- Holds the left end of a 35 x 7.5 mm device rail below the top of a sheet-metal case.
- Datum: the axis of the rail's M5 screw, on the upper face of the rail's web.
- Rail: its trough is 25 mm wide inside; the screw comes from below through a slot.
- Case top: its underside is 66.8 mm above the datum.
- A changeover switch on the same rail begins 15.1 mm to the right of the screw.
- Under the case top, a reinforcing plate leaves a recess that ends 9.5 mm to the left, 14 mm in front and 34 mm behind the screw.
- Load: a plug is pushed into a socket on the rail with 150 N. The socket sits 132 mm from this screw, and the rail's other support 174 mm, so 150 x 42 / 174 = 36 N come here, downward.
- Indoor air, 5 to 40 °C.
- 3,000 a year.

The rail hangs 66.8 mm below the top, and a channel bridges that with one strip and two bends. Its foot is 22 mm wide, so it lies inside the rail's 25 mm trough and leaves the lips free for the devices. A 6.4 mm hole takes a pressed-in M5 nut, and the screw can be driven from below.

The web stands to the right of the screw, with its outer face 13 mm away, which leaves 2.1 mm to the changeover switch. Foot and head both turn left and end 8 mm past the screw, 1.5 mm short of the reinforcing plate.

The 36 N act 12 mm from the web, so the 2 mm sheet sees 36 x 12 / 14.7 = 29 MPa. A head as narrow as the foot is therefore enough here.

The part is laser-cut from DC01, bent, welded under the top and coated with the body.

The part in CadQuery (millimetres):

```python
"""Rail hanger. A channel under the top, whose foot lies in the rail's trough. Origin: the screw, under the foot. Drawn half a turn from its place in the case: x points to the left, y to the front."""

import cadquery as cq

CLINCH = {3: (4.2, 6.3, 1.5), 4: (5.4, 7.9, 2), 5: (6.4, 8.7, 2), 6: (8.7, 11, 4)}  # shank, body, height
HEIGHT = 300
SHEET, PLATE = 1.2, 2  # each bent at an inside radius of one thickness
FOOT_H = 4
TOP = FOOT_H + HEIGHT
CEILING = TOP - SHEET
CORNER_R = 3
RAIL_H = 7.5
RAIL_T = 1
NOSE_H = 62
TOP_NOSE_PROUD = 0.5
TOP_RAIL_Z = TOP + TOP_NOSE_PROUD - NOSE_H
HANGER_W = 22
HANGER_REACH = 8
HANGER_WEB = 12
HANGER_Z = TOP_RAIL_Z - RAIL_H + RAIL_T
HANGER_H = CEILING - HANGER_Z

length = HANGER_REACH + HANGER_WEB + PLATE / 2

inside = (
    cq.Workplane("XY")
    .box(length, HANGER_W, HANGER_H - 2 * PLATE, centered=(False, True, False))
    .edges("|Y and <X")
    .fillet(PLATE)
    .translate((-HANGER_WEB + PLATE / 2, 0, PLATE))
)

hanger = (
    cq.Workplane("XY")
    .box(length, HANGER_W, HANGER_H, centered=(False, True, False))
    .edges("|Y and <X")
    .fillet(2 * PLATE)
    .translate((-HANGER_WEB - PLATE / 2, 0, 0))
    .cut(inside)
    .edges("|Z and >X")
    .fillet(CORNER_R)
    .cut(cq.Workplane("XY").circle(CLINCH[5][0] / 2).extrude(PLATE))
)

result = hanger
```
